Needed: the piece from which a rail cart's reducer, with motor and brake, hangs under the frame. The datum is its centre; x runs across the cart, y along it.

- Reducer below: four M24 bolts at x = ±120, y = −132.5 and 107.5 mm; two 16 mm dowels at (±120, −12.5).
- Frame above: two bars 80 mm wide, centred on x = ±200, with M20 threads at (±200, ±200) and 16 mm dowels at (±200, 0).
- Either pair of dowels may be 1 mm off in spacing, yet a replaced reducer must return to the same line.
- It is lifted in from below through a gap 535 mm long in y.
- Loads: 240 kg hanging, and 4,000 N m of peak torque about x.
- 60 a year.

The reducer goes on at the bench, and the whole unit is then lifted to the frame. The plate is 480 x 500 mm. The width reaches the outer edges of both bars, and the length passes the 535 mm gap with 17 to spare at each end.

At peak torque a reducer bolt pulls 4,000 / 0.24 / 2 = 8.3 kN. The hanging weight adds 240 x 9.81 / 4 = 0.6 kN, and the 70 kg of motor and brake, about 0.6 m out from the middle of the reducer's bolts, add 70 x 9.81 x 0.6 / 0.24 / 2 = 0.9 kN. That makes 9.8 kN, 80 mm from the frame's bolt line. Over a 150 mm strip of 20 mm S235, less a bolt hole, that is about 95 MPa.

Of each dowel pair, one enters a 16.1 mm bore and the other a slot of 16.1 x 18 that points at the bore. The slot absorbs the spacing error but still fixes the angle. The blank is laser-cut. The bores and slots are milled in one set-up, and four 7 mm holes hold the plate down for it.

The reducer's holes are symmetrical about y = −12.5 and the frame's about y = 0, so the plate also fits between them when it is turned end for end. The reducer then hangs 25 mm off its line, and its shafts can't be coupled. A notch 10 mm wide and 10 deep in the middle of the edge at y = +250, cut with the blank, therefore shows the motor's side.

The model, in CadQuery:

```python
"""Drive seat. Bolted to the reducer on the bench, and then to the bearers from below. Of each pair of dowels, one finds a bore and the other a slot that points at it."""

import cadquery as cq

WHEELBASE = 3200
AXLE_Y = WHEELBASE / 2
CHORD_T = 20
RIB_PITCH, FOOT_OFFSET, END_RIB_Y = 600, 285, 2260
LIFT_YS = (2 * RIB_PITCH, AXLE_Y - FOOT_OFFSET)
BOLT_HOLE = 22
FOOT_HOLE = 26
FOOT_HOLES = [(x, y) for x in (-120, 120) for y in (-75, 165)]  # size 97 reducer: 240 x 240
FOOT_DOWELS = [(x, 45) for x in (-120, 120)]
DRIVE_SEAT = (480, 500, CHORD_T)
SEAT_BOLT_Y = 200
BEARER_X = 200
DOWEL_D = 16
DOWEL_PLAY = 0.1
DOWEL_SLOT = 18
BEAM_YS = (0, RIB_PITCH, LIFT_YS[0], AXLE_Y + FOOT_OFFSET, END_RIB_Y)
SIDES = (-1, 1)
SEAT_Y = -(BEAM_YS[2] + BEAM_YS[3]) / 2
SEAT_HOLES, SEAT_DOWELS = ([(x, y - AXLE_Y - SEAT_Y) for x, y in places] for places in (FOOT_HOLES, FOOT_DOWELS))
BEARER_BOLTS = [(0, e * SEAT_BOLT_Y) for e in SIDES]
SEAT_BOLTS = [(s * BEARER_X, y) for s in SIDES for _, y in BEARER_BOLTS]
SEAT_BORES, SEAT_SLOTS = zip(SEAT_DOWELS, [(s * BEARER_X, 0) for s in SIDES])
HOLD_DOWNS, HOLD_DOWN_HOLE = [(s * BEARER_X, e * SEAT_BOLT_Y / 2) for s in SIDES for e in SIDES], 7  # for the screws that hold the seat on the mill
NOTCH = 10  # width and depth; it shows the motor's side, as the seat also fits turned end for end

seat = (
    cq.Workplane("XY")
    .box(*DRIVE_SEAT)
    .faces(">Z")
    .workplane(origin=(0, 0, 0))
    .moveTo(0, DRIVE_SEAT[1] / 2)
    .rect(NOTCH, 2 * NOTCH)
    .cutBlind(-CHORD_T)
)
for places, d in ((SEAT_HOLES, FOOT_HOLE), (SEAT_BOLTS, BOLT_HOLE), (SEAT_BORES, DOWEL_D + DOWEL_PLAY), (HOLD_DOWNS, HOLD_DOWN_HOLE)):
    seat = seat.pushPoints(places).hole(d)
seat = seat.pushPoints(SEAT_SLOTS).slot2D(DOWEL_SLOT, DOWEL_D + DOWEL_PLAY).cutBlind(-CHORD_T)

result = seat
```
